Between the front panel of a coil winder and the sole of its housing there is a gap in the floor, which must be closed against wire offcuts by the same part that holds the panel's lower edge. The panel's frame leans back 8°; from its front plane and lower edge, which is 2.7 mm above the sole's underside, the front edge of the 6 mm sole lies 18 mm back, and two M4 panel screws, undone for service, stand 6.75 mm up and 61.5 mm to each side of the middle, with a 6 mm wide foam strip at the same height between them. Steel side walls stand 136 mm apart, the faces of the frame's uprights begin 13 mm up, their legs run on down along the walls behind to 2 mm up, and the panel's rim passes 0.5 mm below the lower edge; 2,000 a year.

This is an angle of 2 mm DC01, 136 mm long, with a front face for the panel and a leg that forms the floor.

The leg is 18 mm deep and bent at a plain 90°. Because the frame leans back 8°, the leg slopes down by 18 × sin 8° = 2.5 mm. It ends against the lower part of the sole's edge, just above the base, so no special bend angle is needed.

The face is 13 mm high, up to where the uprights' faces begin. Sheet this thin gives an M4 screw under three turns, so a square nut is welded behind each hole. A 7 mm nut covers 3.25 to 10.25 mm of the height and so sits on flat metal, as the bend ends at 3 mm. The foam lies on the flat too.

The 4.5 mm screw holes come within 1.5 mm of the bend. Cut beforehand, they would be pulled out of round, so they are drilled after bending. The rail is powder coated with the welded housing.

CAD program (CadQuery, mm):

```python
"""Bottom rail. Its leg is the floor in front of the sole.

The origin is on the front plane, at the middle of the lower edge; y runs up the leaning face and z forward, out of it.
"""

from math import cos, radians, sin
import cadquery as cq

CLEAR = {3: 3.4, 4: 4.5, 5: 5.5, 6: 6.6}
HOUSING_W = 140
LEAN = 8
SHEET = 2
SHEET_R = 1
SOLE_FRONT = 24
WALL_X = HOUSING_W / 2
INNER_X = WALL_X - SHEET
PANEL_FOOT = 1.5
PANEL_TOP = 181
PANEL_MID = (PANEL_FOOT + PANEL_TOP) / 2
PANEL_SCREWS = (123, 162)
PANEL_SEAT = 5.5
RAIL_FACE = 13
FRAME_FOOT = 3.5
SILL_LEG = (SOLE_FRONT - (FRAME_FOOT + SHEET) * sin(radians(LEAN))) / cos(radians(LEAN)) - PANEL_SEAT


def grid(pitch, count=(2, 2), centre=(0, 0)):
    """Points in rows about a centre, from the lower left."""
    return [(centre[0] + (i - (count[0] - 1) / 2) * pitch[0], centre[1] + (j - (count[1] - 1) / 2) * pitch[1])
            for j in range(count[1]) for i in range(count[0])]


PANEL_HOLES = grid(PANEL_SCREWS, centre=(0, PANEL_MID))
SILL_HOLES = [(x, y - FRAME_FOOT) for x, y in PANEL_HOLES[:2]]
SILL_FOLD = [(RAIL_FACE, 0), (0, 0), (0, -SILL_LEG)]

rail = (
    cq.Workplane("YZ")
    .polyline(SILL_FOLD + [(SHEET, -SILL_LEG), (SHEET, -SHEET), (RAIL_FACE, -SHEET)])
    .close()
    .extrude(INNER_X, both=True)
)

# The bend: outside, then inside
rail = rail.edges("|X and <Y and >Z").fillet(SHEET_R + SHEET)
rail = rail.edges(cq.selectors.NearestToPointSelector((0, SHEET, -SHEET))).fillet(SHEET_R)

rail = rail.copyWorkplane(cq.Workplane("XY")).pushPoints(SILL_HOLES).hole(CLEAR[4])

result = rail
```
